- Keeps the rim of a thin metal cover from rattling on, and chafing, a carbon-wrapped hydrogen cylinder.
- Datum: the cylinder's end, measured along its axis.
- Cylinder: 222 mm across, at full diameter from 97 mm on. Its surface must not be cut, drilled or scratched.
- Cover: slides on from the end. Inside diameter 232.4 mm, rim at 150 mm, with a ring of 4 mm stud holes at 140 mm.
- The cylinder, 970 mm long, grows about 3 mm in length as it is filled. The cover is screwed to a collar on the neck and moves with that end, so its rim must be able to slip by about 0.4 mm.
- Load: the cover's own weight, flight vibration and knocks in handling.
- Outdoors, sun and drizzle.
- 200 a year, fitted by hand.

Carbon fibre must not rub on metal, so something soft has to fill the 5.2 mm between cylinder and cover. EPDM rubber stands sun and weather.

The pad is a plain strip, 5 mm thick and 8 mm wide, cut to length and wrapped round the cylinder by the fitter. A moulded ring would need a tool and would do no more. The strip is glued to the cylinder, which needs no hole or clamp. The remaining 0.2 mm lets the cover slide over it in fitting, with the cylinder empty. Sheet rubber varies by a few tenths and the glue adds to it, so a tight cover is eased on with soapy water.

As the cylinder is filled, its girth stretches about as much as its length, 3 / 970 = 0.3%, which is 0.34 mm on the radius. That closes the gap and squeezes the rubber by 0.14 mm, 3% of its thickness. With a sheet 0.3 mm too thick and 0.1 mm of glue under it, the squeeze is 0.54 mm, or 10%. Neither does harm. The rim's 0.4 mm of slip is then taken up by the give of the rubber.

It covers 358 degrees. The ends stay about 4 mm apart, so a strip cut slightly long still lies flat and does not buckle under the cover.

At 8 mm it fits easily between the start of the full diameter and the stud holes: it lies from 126 to 134 mm.

CAD program (CadQuery, mm):

```python
"""Cover pad. It keeps a cover's rim off the cylinder. z runs along the cylinder, away from its end; z = 0 lies 126 from that end"""

from math import cos, radians, sin
import cadquery as cq

TANK_D = 222


def polar(r, angle):
    return r * cos(radians(angle)), r * sin(radians(angle))


inner, outer = TANK_D / 2, TANK_D / 2 + 5

result = (
    cq.Workplane("XY")
    .moveTo(*polar(outer, -89))
    .threePointArc(polar(outer, 90), polar(outer, 269))
    .lineTo(*polar(inner, 269))
    .threePointArc(polar(inner, 90), polar(inner, -89))
    .close()
    .extrude(8)
)
```
